The cylinder liner of a 4.6 cc two-stroke guides an 18.5 mm aluminium piston that has no rings and seals by fit alone. Heights are from the crank axis.
- The crown travels from 30 to 47; stroke 17 mm, rod 30 mm.
- Case: 22 mm bore from 14 up to the top face at 47.5. The head clamps the liner on that face.
- The head's screws limit anything above the face to 26 mm across.
- A 2 mm index pin stands 1.8 mm out of the face, 13 mm in front of the axis.
- Passages in the case: a 12 mm exhaust at the rear, centred at 31.8; a transfer at each side, up to 34; a boost channel at the front, 14 to 31.
- Exhaust open for 155 to 165° of crank angle, transfers for 123 to 133°.
- Fresh charge must stay away from the exhaust.
- The top runs hottest. 20,000 a year.

With no rings, the bore itself must make the seal. It narrows upward by 0.003 mm per mm and reaches the piston's 18.5 mm at a height of 45, so it pinches only over the last 2 mm of travel. When hot, the top opens most.

Brass C360 expands about as an aluminium piston does and machines well; 0.02 mm of hard chrome gives it a wearing surface. It is turned, milled, honed, plated and polished, with a wall of 1.7 mm.

The exhaust port's roof is at 35.8, which gives 160°, and the transfers' roofs at 33.8, for 128°. The transfers are swept 30° away from the exhaust, and the boost port aims 55° up. A notch in the foot, up to 20, feeds the boost channel. Port corners have the cutter's 1.6 mm radius.

The 25.5 mm flange clears the screws, and its notch fits the index pin. The foot flares by 0.9 mm a side, to find the piston at assembly.

The model, in CadQuery:

```python
"""Liner. Chromed brass with a tapered bore, which pinches the piston at top centre."""

from math import cos, radians, sqrt
import cadquery as cq

BORE = 18.5
PLAY = 0.05
DECK = 47.5
LINER_D = 22
INDEX_X = 13
LINER_FOOT = 15
FLANGE_D = 25.5
FLANGE_T = 2
CHROME, PINCH_Z, TAPER = 0.02, 45, 0.003  # honed and plated, the bore closes on the piston at PINCH_Z, and widens downward by TAPER a mm
PORTS = {"exhaust": (180, 0, 0, 12, 30, 35.8), "far transfer": (120, 0, -3.85, 8.5, 30, 33.8), "near transfer": (240, 0, 3.85, 8.5, 30, 33.8),
         "boost": (0, 55, 0, 6, 27, 33.2), "boost feed": (0, 0, 0, 5.8, 12, 20)}
PORT_R = 1.6
LINER_BORE = [(BORE / 2 + CHROME + TAPER * max(PINCH_Z - z, 0) / 2, z) for z in (LINER_FOOT + 1.7, PINCH_Z, DECK + FLANGE_T)]  # the brass, under its chrome
LINER_LEAD_IN = (BORE / 2 + 1, LINER_FOOT)
LINER_OUT = [(LINER_D / 2 - 0.3, LINER_FOOT), ((LINER_D - PLAY) / 2, LINER_FOOT + 0.6), ((LINER_D - PLAY) / 2, DECK), (FLANGE_D / 2, DECK), (FLANGE_D / 2, DECK + FLANGE_T)]


def port(heading, rise, offset, width, floor, roof):
    """The cutter for a port, placed where the port meets the bore."""
    return (
        cq.Workplane("YZ", origin=(-5, 0, 0))
        .rect(width, (roof - floor) * cos(radians(rise)))
        .extrude(12)
        .edges("|X")
        .fillet(PORT_R)
        .rotate((0, 0, 0), (0, 1, 0), rise)
        .translate((sqrt(BORE**2 / 4 - offset**2), offset, (floor + roof) / 2))
        .rotate((0, 0, 0), (0, 0, 1), heading)
    )


liner = (
    cq.Workplane("XZ")
    .polyline([LINER_LEAD_IN, *LINER_OUT, *LINER_BORE[::-1]])
    .close()
    .revolve(360, (0, 0, 0), (0, 1, 0))
)
for sizes in PORTS.values():
    liner = liner.cut(port(*sizes))

index = cq.Workplane("XY", origin=(INDEX_X, 0, DECK)).circle(2.2 / 2).extrude(FLANGE_T)
liner = liner.cut(index)

result = liner
```
